- Job: finishes the mouth of the hose tunnel in a robot arm's cast base, and leads the customer's hoses out past the edge of the foot.
- Tunnel: 45 mm across, its axis 35 mm from the mounting plane, with a flat floor 20 mm from that axis.
- Seat in the base: 48 mm bore, 13 mm deep, concentric with the tunnel. The flat face round it is 56 mm wide and lies 4 mm below the foot's front edge.
- Hoses: a bundle up to 35 mm thick, which slides and leans on the mouth whenever the arm moves. There is no other load.
- It must not work loose, and nobody should need to service it.
- Surroundings: dry, indoor, dusty. It is in plain sight.
- 150 a year.

Hoses rub here, so I want a smooth, round way with no edge to catch them. A sleeve turned from 6061 tube can do that, and black anodising gives it a harder skin.

The spigot is 48.08 mm for the 48 mm seat, so it presses in and needs no screws. It is 12 mm long in a seat of 13, so the collar lands on the face before the spigot bottoms. The bore is 39 mm, which leaves 2 mm of room all round the thickest bundle and 4.5 mm of wall in the spigot.

The tunnel's flat floor sets the bore. It is 20 mm from the axis, and the wall of a 43 mm bore would be 21.5 mm from it, so the casting's edge would stand 1.5 mm into the hoses' way. At 39 mm the wall lies 0.5 mm inside the floor. A 1 mm chamfer would open to only 41 mm and leave a blunt 2 mm step round the tunnel's sides, so the inner end has a 3 mm radius: it opens to 45 mm, the tunnel's width, and leads the hoses in from floor and sides alike, and the spigot's wall has room for it. At the outer end a chamfer would leave two corners just where the hoses bend and slide, so the bore has a 4 mm radius there instead; the 7 mm wall has room for it.

The collar is 53 mm across, inside the 56 mm flat, and 20 mm long. It therefore stands 16 mm clear of the foot's front edge, and the hoses bend over the holder, not over the casting.

CAD program (FreeCAD, mm):

```python
"""Hose holder. z runs outward along the tunnel's axis: the flat face round the seat lies at z = 68, and the foot's front edge at z = 72."""

import FreeCAD as App
import Part
from FreeCAD import Vector

PRESS = 0.04  # interference on each side of the spigot
HOLDER_D, HOLDER_SEAT, HOLDER_BORE, HOLDER_Z = 53, 48, 39, (56, 88)
HOLDER_ROUNDS = 3, 4  # radii at the bore's inner and outer end


def revolved(outline):
    """A solid of revolution about z, from (diameter, z) corners."""
    points = [Vector(d / 2, 0, z) for d, z in outline]
    face = Part.Face(Part.makePolygon(points + points[:1]))
    return face.revolve(Vector(0, 0, 0), Vector(0, 0, 1), 360)


start, end = HOLDER_Z
seat_d = HOLDER_SEAT + 2 * PRESS
seat_end = start + 12
edge = 1
step_edge = min(edge, (HOLDER_D - seat_d) / 5)

holder = revolved([
    (0, start),
    (seat_d - 2 * edge, start),
    (seat_d, start + edge),
    (seat_d, seat_end),
    (HOLDER_D - 2 * step_edge, seat_end),
    (HOLDER_D, seat_end + step_edge),
    (HOLDER_D, end - edge),
    (HOLDER_D - 2 * edge, end),
    (0, end),
])  # the outside; the bore is cut below

holder = holder.cut(Part.makeCylinder(HOLDER_BORE / 2, end + 1))  # starts at z = 0, so it passes both ends
for z, radius in zip(HOLDER_Z, HOLDER_ROUNDS):  # no edge is left for the hoses to rub on
    rims = [e for e in holder.Edges
            if isinstance(e.Curve, Part.Circle)
            and abs(e.Curve.Radius - HOLDER_BORE / 2) < 1e-4
            and abs(e.Curve.Center.z - z) < 1e-4]
    holder = holder.makeFillet(radius, rims)

result = holder
Part.show(result)
```
